- A walking toy stands on two of these for half of each step. Each stays level while it travels round a circle of 14 mm radius.
- Measure from the middle of the edge that meets the floor. Three 5 mm pivot screws pass through it and must turn freely: at height 75 on the centreline, and at height 8.5, 56.5 to each side.
- Screw length leaves 3 mm for the thickness.
- Length up to 165, height up to 100.
- Weight to carry: half of a 160 g body, 0.8 N. If a child holds the leg, a pivot pushes with about 10.5 N.
- It's lifted at every step, so aim for 12 g or less.
- Smooth indoor floors. 40,000 a year.

Three pivots and a straight foot suggest a triangle. At the 3 mm that the screws allow, laser-cut birch plywood is light and stiff and needs no tool.

The outline starts as 150 by 90, so the foot reaches well past the lower pivots and the toy can't easily tip forward or back. Tips are rounded to only R1 to keep the foot long.

A full triangle would weigh about 14 g. A window that leaves bars 15 wide all round takes out a third of it: 4,470 mm² × 3 mm at 0.68 g/cm³ is 9 g.

The bars are 15 wide because the pivots sit in them. With holes of 5.4, at least 5.7 mm of wood remains round each, to the floor edge, the slopes and the window. The 10.5 N of a held leg presses on 5 × 3 mm of hole, 0.7 MPa, so the joints set the bar width rather than strength.

The model, in CadQuery:

```python
"""Leg."""

import math
import cadquery as cq

PLY = 3
BASE, APEX = 150, 90                # length and height, before the tips are rounded
TIP_R, LEG_BAR = 1, 15
PIVOT_Y, PIVOT_Z, AXIS_Z = 56.5, 8.5, 75
PIVOT_HOLE = 5.4

slant = math.hypot(BASE / 2, APEX)
inradius = BASE * APEX / (BASE + 2 * slant)
window = 1 - LEG_BAR / inradius

opening = (
    cq.Workplane("XY")
    .polyline([(-window * BASE / 2, LEG_BAR), (window * BASE / 2, LEG_BAR), (0, LEG_BAR + window * APEX)])
    .close()
    .extrude(PLY)
)
leg = (
    cq.Workplane("XY")
    .polyline([(-BASE / 2, 0), (BASE / 2, 0), (0, APEX)])
    .close()
    .extrude(PLY)
    .edges("|Z")
    .fillet(TIP_R)
    .cut(opening)
    .faces(">Z")
    .workplane(origin=(0, 0, 0))
    .pushPoints([(-PIVOT_Y, PIVOT_Z), (PIVOT_Y, PIVOT_Z), (0, AXIS_Z)])
    .hole(PIVOT_HOLE)
)

result = leg
```
